Three of these line the jaws and tongue of a gripper that centres steel tubing of 60.3 to 88.9 mm. The tubing stands upright, and a hoist draws it lengthwise through the shut gripper, so the lining must slide, must not score the pipe and must be quick to change. Each one sits on a flat steel seat and may be pressed with 2 kN along a line parallel to the pipe; that line shifts sideways with the pipe's size. Expect oil, rain and grit. Sixty are fitted to new machines every year, and more go out as spares.

A hard, slippery plastic wears in place of the pipe. Acetal also takes up little water, so it keeps its size in the rain. The pad is sawn from strip, 24 × 56 × 12 mm, and needs only chamfering and drilling, with no mould to pay for.

The 24 mm width gives the contact line room to move between pipe sizes. Along the pipe, 48 mm of flat is left between the chamfers, and 28 mm where the line crosses both screw recesses: 2,000 / 28 = 71 N/mm, which on the smallest tubing gives a contact pressure of roughly 50 MPa.

The chamfers are 4 mm, on the two edges that lie across the pipe, so that no sharp edge scrapes along it.

Two M5 screws, 32 mm apart, hold the pad. Their counterbores are 7 mm deep, so the 5 mm heads lie 2 mm below the face. That is the wear allowance before steel could touch steel, and 5 mm of acetal stays under each head.

CAD program (FreeCAD, mm):

```python
"""Contact pad. Hard and slippery, so that the hoist draws the tubing through the shut jaws."""

import FreeCAD as App
import Part
from FreeCAD import Vector

CLEAR = {3: 3.4, 4: 4.5, 5: 5.5, 6: 6.6, 8: 9, 10: 11, 12: 13.5}

PAD = (24, 56, 12)
PAD_CHAMFER = 4
PAD_SCREWS = (-16, 16)
PAD_SINK = (10, 7)


def drill(shape, places, diameter, depth):
    """Holes that go in from the places."""
    return shape.cut([Part.makeCylinder(diameter / 2, depth, place - Vector(0, 0, depth)) for place in places])


def pierce(shape, spots, diameter):
    """Holes along z, right through."""
    box = shape.BoundBox
    return shape.cut([Part.makeCylinder(diameter / 2, box.ZLength + 2, Vector(x, y, box.ZMin - 1)) for x, y in spots])


PAD_HOLES = [(0, y) for y in PAD_SCREWS]

piece = Part.makeBox(*PAD, Vector(-PAD[0] / 2, -PAD[1] / 2, 0))
ends = [
    e for e in piece.Edges
    if abs(e.CenterOfMass.z - PAD[2]) < 0.01 and abs(abs(e.CenterOfMass.y) - PAD[1] / 2) < 0.01
]
piece = piece.makeChamfer(PAD_CHAMFER, ends)
piece = pierce(piece, PAD_HOLES, CLEAR[5])
piece = drill(piece, [Vector(x, y, PAD[2]) for x, y in PAD_HOLES], *PAD_SINK)

result = piece
Part.show(result)
```
